Please design the nose of a toy mouse that cats chase and bite. It must be soft, and a 50 N pull mustn't bring it off.

Take the flat front of the snout as datum; it is 9 mm wide and 7.4 mm high. An oval opening of 4.8 x 3.2 mm goes through its 1.2 mm wall. The snout is split level through the middle of this opening, so the nose can be laid in before the halves close. An upright dowel of 2.6 mm stands 4.6 mm behind the datum. It is free from 1.6 mm above the split to well below it. Just behind the wall the hollow is 8.4 mm wide and 6.6 mm high, and it widens toward the dowel.

The snout points down at 22.6°, with the opening's centre 4.8 mm above the floor, and the nose shouldn't drag. We need 200,000 a year.

The 50 N pull settles the back of this part. A flange alone could fold and slip through the opening, so a loop hangs on the dowel. The loop is 7 mm across and 3.2 mm thick round a 2.7 mm hole, and its two legs have 2 x 2.15 x 3.2 = 13.8 mm². At 50 N that is 3.6 MPa. I expect silicone to tear at about twice that, which a test must confirm.

The neck is 0.3 mm larger than the opening each way, so the closed halves squeeze it and the nose doesn't rattle. A 7.8 x 6 mm flange lies behind the wall.

Outside is a ball 8.6 mm wide, flattened to 7.4 mm in height, which keeps it just off the floor. Three shallow grooves above and three below mark it as a nose.

Silicone is soft and stands biting. It is compression moulded with a level parting line, which leaves a fine bead round the ball.

The model, in CadQuery:

```python
"""Nose. About the centre of its ball, which is a little flattened."""

import math
import cadquery as cq

SKIN = [
    (-36.9, 4.5, -36.9, 3.7), (-36.3, 5.5, -36.2, 4.6), (-35.0, 6.7, -34.6, 5.8), (-32.6, 8.4, -31.7, 7.3),  # snout
    (-29.5, 10.2, -27.9, 8.9), (-26.5, 11.5, -24.0, 10.2), (-23.8, 12.5, -20.3, 11.3), (-21.7, 13.1, -17.3, 12.1),  # head
    (-20.4, 13.4, -15.5, 12.5), (-19.6, 13.6, -14.5, 12.7), (-18.9, 13.6, -13.9, 12.7), (-17.8, 13.3, -13.5, 12.6),  # its back edge
    (-16.5, 12.8, -13.1, 12.3), (-15.6, 12.4, -12.8, 12.0), (-15.0, 12.4, -12.4, 12.1), (-14.2, 12.7, -11.9, 12.5),  # crease of the neck
    (-12.8, 13.4, -10.9, 13.4), (-10.5, 14.5, -9.1, 14.6), (-7.5, 15.7, -6.6, 15.7), (-4.0, 16.7, -3.6, 16.7),  # shoulders
    (0.0, 17.2, 0.0, 17.1), (4.0, 16.8, 4.0, 16.7), (7.8, 15.5, 7.8, 15.4), (11.1, 13.4, 11.1, 13.2),  # back
    (13.8, 10.7, 13.8, 10.5), (15.6, 7.6, 15.6, 7.4), (16.5, 4.8, 16.5, 4.7), (16.8, 2.8, 16.8, 2.8)]  # rump
WALL = 1.2
SNOUT_Y = SKIN[0][0]
PEG_AT = (0, -32.3)
PEG_D = 2.6
PLAY = 0.1
NOSE_Y, NOSE_R, NOSE_H = -38.7, 4.3, 3.7  # centre, half width, half height
NOSE_NECK, NOSE_FLANGE = (2.4, 1.6), (3.9, 3, 1)  # half axes; flange thickness
NOSE_GROOVES = [((k * 2.1, -0.5), (k * 1.1, -3.9)) for k in (-1, 0, 1)]  # from, to, about the centre
NOSE_GROOVE_D, NOSE_GROOVE_DEEP = 0.6, 0.2
NOSE_LOOP_D, NOSE_LOOP_T = 7, 3.2  # its two legs have 14 mm2, as the neck has, and tear at about 100 N
SQUEEZE = 0.3  # of the nose's neck between the shells
BEAD_R, BEAD_H = 0.2, 0.1  # fine mould line round the ball: radius, and how far it stands out


def spindle(start, middle, end, d):
    """A round bead along an arc, for ribs and grooves that run out at both ends."""
    path = cq.Edge.makeThreePointArc(start, middle, end)
    plane = cq.Plane(origin=start, normal=path.tangentAt(0))
    return cq.Workplane(plane).circle(d / 2).sweep(cq.Workplane(obj=path))


def over(x, y, side, proud):
    return cq.Vector(x, y, side * math.sqrt(NOSE_R**2 - x**2 - y**2)) * (1 + proud / NOSE_R)


back = SNOUT_Y - NOSE_Y
ball = cq.Workplane("XZ").sphere(NOSE_R).cut(
    cq.Workplane("XZ", origin=(0, back, 0)).rect(4 * NOSE_R, 4 * NOSE_R).extrude(-2 * NOSE_R)
)
for side in (1, -1):
    for (x0, y0), (x1, y1) in NOSE_GROOVES:
        ends = [over(x, y, side, NOSE_GROOVE_D / 2 + 0.05) for x, y in ((x0, y0), (x1, y1))]
        middle = (ends[0] + ends[1]).normalized() * (NOSE_R + NOSE_GROOVE_D / 2 - NOSE_GROOVE_DEEP)
        ball = ball.cut(spindle(ends[0], middle, ends[1], NOSE_GROOVE_D))

# mould line
ball = ball.union(
    cq.Workplane("XZ")
    .moveTo(-NOSE_R - BEAD_H + BEAD_R, 0)
    .circle(BEAD_R)
    .revolve(180, (0, 0, 0), (0, 1, 0))
)
flatten = cq.Matrix([[1, 0, 0, 0], [0, 1, 0, 0], [0, 0, NOSE_H / NOSE_R, 0]])
nose = cq.Workplane(obj=ball.val().transformGeometry(flatten))

neck = (
    cq.Workplane("XZ", origin=(0, back, 0))
    .ellipse(NOSE_NECK[0] + SQUEEZE / 2, NOSE_NECK[1] + SQUEEZE / 2)
    .extrude(-WALL)
)
flange = (
    cq.Workplane("XZ", origin=(0, back + WALL, 0))
    .ellipse(*NOSE_FLANGE[:2])
    .extrude(-NOSE_FLANGE[2])
)

# loop round the snout's dowel, so that a cat can't pull the nose out
leg = PEG_AT[1] - SNOUT_Y - WALL - NOSE_FLANGE[2] / 2
loop = (
    cq.Workplane("XY", origin=(0, PEG_AT[1] - NOSE_Y, -NOSE_LOOP_T / 2))
    .moveTo(-NOSE_LOOP_D / 2, -leg)
    .lineTo(NOSE_LOOP_D / 2, -leg)
    .lineTo(NOSE_LOOP_D / 2, 0)
    .threePointArc((0, NOSE_LOOP_D / 2), (-NOSE_LOOP_D / 2, 0))
    .close()
    .moveTo(0, 0)
    .circle((PEG_D + PLAY) / 2)
    .extrude(NOSE_LOOP_T)
)

result = nose.union(neck).union(flange).union(loop)
```
